This is the lower half of a spraying drone's nose, and most of the front electronics stand on it. The datum is the middle of the rear face of the front frame's web, x forward, z up. The frame offers M4 threads in its underside at x = 22, y = ±84, z = -38.

The tray must hold two live 52 V busbars (undersides at z = -25, screws at x = 68 and 110, y = ±26), the flight controller's dampers (x = 150 and 182, y = ±58, z = -35), a stereo camera (x = 208, y = ±50, z = -13) and a cable clamp on each side (x = 62, y = ±96, z = -11). A 240 g tilting camera hangs below on M4 screws at x = 132, y = ±44, and its lead comes in at x = 132, y = -72. The upper cover meets it at z = 0, with 3.5 mm tapping screws at x = 136, y = ±126 and x = 204, y = ±104, and arm cables leave at both sides. A hot contact must not set it alight. Splashes, 20,000 a year.

Live copper on plastic calls for a grade that puts itself out, so the tray is PC-ABS V0. At this volume one injection moulding replaces a plate full of brackets.

The shell is 2.5 mm thick, with its floor at z = -58. From the floor rise ten posts with 2.8 mm holes for 3.5 mm tapping screws, each as high as its unit needs: four for the busbars, four for the dampers, two for the stereo camera. Two stouter pillars carry the cable clamps. All of them are drafted and point the same way, so the mould needs no slides for them.

Forward of x = 176 the floor slopes up, which limits the depth of the screw holes. In the damper posts at x = 182, holes as deep as the 20.5 mm ones at x = 150 would break out through the floor, and 27 mm holes in the stereo camera's posts would leave only about 0.1 mm of skin. They therefore end at 16 mm and 24 mm, which leaves the full wall; the screws reach only 10 mm into the posts.

Under the flight controller a soft floor would defeat the dampers. Two ribs, 13.5 mm high, therefore run along y = ±58 and tie its posts together.

Two sunk wells bring the M4 screws up to the frame. The sides stay open round the arm cables, so the tray keeps off splashes only, and the boards need protection of their own.

The part in FreeCAD (millimetres):

```python
"""Nose tray."""

import math
import FreeCAD as App
import Part
from FreeCAD import Vector

Z = Vector(0, 0, 1)
SIDES = (1, -1)
FLANGE_DEPTH = 36
FRAME_HALF = 38
COVER_SCREW = (22, 84)
COVER_WALL, COVER_R, COVER_HALF = 2.5, 14, 122
NOSE_LENGTH, NOSE_TOP, NOSE_FLOOR = 240, 128, -58
NOSE_EARS = [(136, 126), (204, 104)]
BUSBAR = (36, 110, 3)
BUSBAR_X = (68, 110)
BUSBAR_Z = -22
BUSBAR_SCREW = 26
CLAMP_POST = (62, 96, -11)
PILLAR_CAP = 11
GIMBAL_X = 132
GIMBAL_SCREW = 44
GIMBAL_LEAD = -72
VISION_SIZE = (30, 124, 26)
VISION_SCREW = (208, 50)
AVIONICS_X = 166
AVIONICS_Z = -32
AVIONICS_EAR = (16, 58)
GEL_T = 3
KEEL_H = 16


def tan(angle):
    return math.tan(math.radians(angle))


def corners(a, b):
    return [(i * a, j * b) for i in SIDES for j in SIDES]


def both_sides(half):
    """A closed outline from its half on the positive side of the first coordinate."""
    return [*half, *[(-a, b) for a, b in reversed(half)]]


def outline(points, inset=0):
    """The corners of a convex outline, moved inward by the inset."""
    if sum(a[0] * b[1] - b[0] * a[1] for a, b in zip(points, [*points[1:], points[0]])) < 0:
        points = points[::-1]
    points = [Vector(x, y, 0) for x, y in points]
    moved = []
    for a, b, c in zip([points[-1], *points[:-1]], points, [*points[1:], points[0]]):
        m = Z.cross((b - a).normalize())
        n = Z.cross((c - b).normalize())
        moved.append(b + (m + n) * (inset / (1 + m.dot(n))))
    return moved


def panel(width, height, at=(0, 0)):
    x, y = at
    a, b = width / 2, height / 2
    return [(x - a, y - b), (x + a, y - b), (x + a, y + b), (x - a, y + b)]


def polygon(points):
    return Part.Face(Part.makePolygon([*points, points[0]]))


def rise(points, height, angle, z=0, inset=0):
    """Extrudes an outline from level z, downward for a negative height; it narrows by the draft angle on its way."""
    start = [p + Z * z for p in outline(points, inset)]
    end = [p + Z * (z + height) for p in outline(points, inset + abs(height) * tan(angle))]
    faces = [polygon(start), polygon(end)]
    for i in range(len(start)):
        faces.append(polygon([start[i - 1], start[i], end[i], end[i - 1]]))
    shell = Part.makeShell(faces)
    shell.sewShape()
    return Part.makeSolid(shell)


def boss(at, along, d, length, angle=0):
    if not angle:
        return Part.makeCylinder(d / 2, length, Vector(*at), along)
    return Part.makeCone(d / 2, d / 2 - length * tan(angle), length, Vector(*at), along)


def cover_core():
    """The sharp core of a faceted body, COVER_R inside its skin: one outline drafted both ways, trimmed by the others."""
    h, n, top, low = COVER_HALF, NOSE_LENGTH, NOSE_TOP, NOSE_FLOOR
    plan = [(h, 0), (h, 156), (82, n)]
    flank = [(-20, low), (176, low), (n + 14, -16), (n + 14, 22), (220, top), (-20, top)]
    front = [(92, low - 10), (h + 10, -28), (h + 10, 52), (54, top + 10)]
    plan = [(x, y) for y, x in both_sides(plan)]
    core = rise(plan, top, 3, inset=COVER_R).fuse(rise(plan, -top, 3, inset=COVER_R))
    side = polygon([Vector(p.x, -1000, p.y) for p in outline(flank, COVER_R)])
    core = core.common(side.extrude(Vector(0, 2000, 0)))
    face = polygon([Vector(-1000, p.x, p.y) for p in outline(both_sides(front), COVER_R)])
    core = core.common(face.extrude(Vector(2000, 0, 0)))
    return core.removeSplitter().Solids[0]


def skin(core, r):
    return Part.makeSolid(core.makeOffsetShape(r, 1e-4, inter=True))


def cover_windows():
    """What a cover leaves open for the frame, the arms' cables and the stereo camera."""
    frame = rise(panel(2 * FLANGE_DEPTH + 5, 270), -(FRAME_HALF + 1.8), 2)
    cables = [rise(panel(176, 24, (0, j * (COVER_HALF - 2))), -30, 3) for j in SIDES]
    camera = rise(panel(40, VISION_SIZE[1] + 1.6, (NOSE_LENGTH, 0)), -(VISION_SIZE[2] / 2 + 0.3), 2)
    screws = [boss((COVER_SCREW[0], j * COVER_SCREW[1], -FRAME_HALF), -Z, 16, 20) for j in SIDES]
    return frame.multiFuse([*cables, camera]).removeSplitter().cut(screws)


def cover_tray(posts=(), holes=()):
    """Tray, open round the frame and at the arms' cables. posts: x, y, top; holes: x, y, diameter."""
    core = cover_core()
    outside, room = skin(core, COVER_R), skin(core, COVER_R - COVER_WALL)
    floor = NOSE_FLOOR
    wells, deep = [(COVER_SCREW[0], j * COVER_SCREW[1]) for j in SIDES], abs(floor) - FRAME_HALF
    pillars = [Vector(CLAMP_POST[0], j * CLAMP_POST[1], CLAMP_POST[2]) for j in SIDES]

    standing = []
    for x, y, top in posts:
        standing.append(boss((x, y, top), -Z, 8.5 if x < 200 else 7, top - floor, -0.6))
    start, stop = FLANGE_DEPTH + 6, AVIONICS_X + AVIONICS_EAR[0]
    for j in SIDES:
        keel = panel(stop - start, 1.4, ((start + stop) / 2, j * AVIONICS_EAR[1]))
        standing.append(rise(keel, -KEEL_H, -0.6, floor + KEEL_H))
    for p in pillars:
        standing.append(boss(p, -Z, 10, p.z - floor, -1.5))
    for x, y in wells:
        standing.append(boss((x, y, -FRAME_HALF), -Z, 14, deep, -1))
        standing.append(rise(panel(x - 5, 1.4, (x / 2 - 2.5, y)), -deep, -0.55, -(FRAME_HALF + 3)))
    for s in standing:
        room = room.cut(s)

    part = outside.cut(room)
    part = part.common(Part.makeBox(600, 600, 200, Vector(-300, -300, -200)))
    part = part.cut(cover_windows())

    ears = [(x, k * y) for x, y in NOSE_EARS for k in SIDES]
    part = part.multiFuse([boss((x, y, 0), -Z, 10, 11, 2) for x, y in ears]).removeSplitter()

    drills = [boss((x, y, 0), -Z, 2.8, 11, -0.6) for x, y in ears]
    for x, y, top in posts:
        depth = min(top - floor - COVER_WALL, 24 if x > 200 else 16 if x > 180 else 32)  # shorter where the nose's floor slopes up
        drills.append(boss((x, y, top), -Z, 2.8, depth, 0.55))
    for x, y in wells:
        drills.append(boss((x, y, -(FRAME_HALF + 3)), -Z, 9.2, deep, -1))
        drills.append(boss((x, y, -FRAME_HALF), -Z, 4.5, 4, -2))
    for p in pillars:
        drills.append(boss(p, -Z, 2.9, PILLAR_CAP, 0.55))
        drills.append(boss(p - Z * PILLAR_CAP, -Z, 6, p.z - floor, -1.5))
    for x, y, d in holes:
        drills.append(boss((x, y, floor), Z, d, COVER_WALL + 0.5, -2))
    for d in drills:
        part = part.cut(d)
    return part.removeSplitter()


BUSBAR_POSTS = [(x, k * BUSBAR_SCREW, BUSBAR_Z - BUSBAR[2]) for x in BUSBAR_X for k in SIDES]

posts = [(AVIONICS_X + x, y, AVIONICS_Z - GEL_T) for x, y in corners(*AVIONICS_EAR)] + [(VISION_SCREW[0], k * VISION_SCREW[1], -VISION_SIZE[2] / 2) for k in SIDES]

result = cover_tray(BUSBAR_POSTS + posts, [(GIMBAL_X, GIMBAL_LEAD, 14), *[(GIMBAL_X, k * GIMBAL_SCREW, 4.5) for k in SIDES]])
Part.show(result)
```
